A gear motor drives a train of tape rollers through this gear, which sits in a friction clutch that slips at 24 N m. The clutch hub is 20 mm across; its 42 mm flange bears on the gear's upper face and a 40 mm pressure ring on the lower, 10 mm apart. The gear turns at 75 rpm and meshes at 100.5 mm centre distance with a 64-tooth spur gear of module 1.5, 10 mm wide. It runs in the open, in wood dust. Sixty a year are needed.

The centre distance settles the teeth: 2 × 100.5 / 1.5 = 134, less 64, leaves 70. The pitch diameter is 105 mm.

When the clutch slips, the teeth carry 24 / 0.0525 = 457 N. Over a 10 mm face, with a form factor of 0.43, that is 457 / (10 × 1.5 × 0.43) = 71 MPa at the root. 42CrMo4 takes it without hardening, so the blank is turned and the teeth are hobbed with nothing to grind afterwards. The teeth are thinned by 0.1 mm for backlash.

The torque comes in by friction on the two faces, so the gear is a plain disc with no hub or keyway: a key would stop the clutch from slipping. The bore is 20 F8, 20.020 to 20.053 mm, with a 0.5 mm lead-in on the flange side. A bore of the hub's own size would leave the gear no play to turn on the hub when the clutch slips; a tight bore would hold it as a key would. On a 20 mm hub, F8 leaves 0.020 to 0.053 mm of play. The model has 20.036 mm, near the middle.

The model, in FreeCAD:

```python
"""Drive gear."""

import math
import FreeCAD as App
import Part
from FreeCAD import Vector


def polar(radius, angle):
    return Vector(radius * math.cos(math.radians(angle)), radius * math.sin(math.radians(angle)), 0)


BEARINGS = {"6004": (20, 42, 12)}
LEAD_IN = 0.5
MODULE, GEAR_WIDTH, BACKLASH = 1.5, 10, 0.1
DRIVE_TEETH = 70


def seat(z, d, depth):
    """A bearing seat with a lead-in, down from z on the gear's axis."""
    profile = Part.makePolygon([
        Vector(0, 0, z),
        Vector(d / 2 + LEAD_IN, 0, z),
        Vector(d / 2, 0, z - LEAD_IN),
        Vector(d / 2, 0, z - depth),
        Vector(0, 0, z - depth),
        Vector(0, 0, z),
    ])
    return Part.Face(profile).revolve(Vector(0, 0, 0), Vector(0, 0, 1), 360)


def teeth(count):
    """The outline of an involute spur gear, with a tooth on +x."""
    pitch, angle = MODULE * count / 2, math.radians(20)
    base, root, tip = pitch * math.cos(angle), pitch - 1.25 * MODULE, pitch + MODULE

    def half(r):
        roll = math.acos(min(base / r, 1))
        return math.degrees((math.pi * MODULE / 2 - BACKLASH) / (2 * pitch) + math.tan(angle) - angle - math.tan(roll) + roll)

    edges = []
    for k in range(count):
        at, step = k * 360 / count, 360 / count
        rise, fall = ([polar(r, at + side * half(r)) for r in (root, pitch, tip)] for side in (-1, 1))
        edges += [
            Part.Arc(*rise).toShape(),
            Part.Arc(rise[2], polar(tip, at), fall[2]).toShape(),
            Part.Arc(*fall[::-1]).toShape(),
            Part.LineSegment(fall[0], polar(root, at + step - half(root))).toShape(),
        ]
    return Part.Face(Part.Wire(edges))


GEAR_BORE = BEARINGS["6004"][0]
CLUTCH_PLAY = 0.036  # near the middle of F8: the gear turns on the clutch's hub when it slips

gear = teeth(DRIVE_TEETH).extrude(Vector(0, 0, GEAR_WIDTH))
gear = gear.cut(seat(GEAR_WIDTH, GEAR_BORE + CLUTCH_PLAY, GEAR_WIDTH))

result = gear
Part.show(result)
```
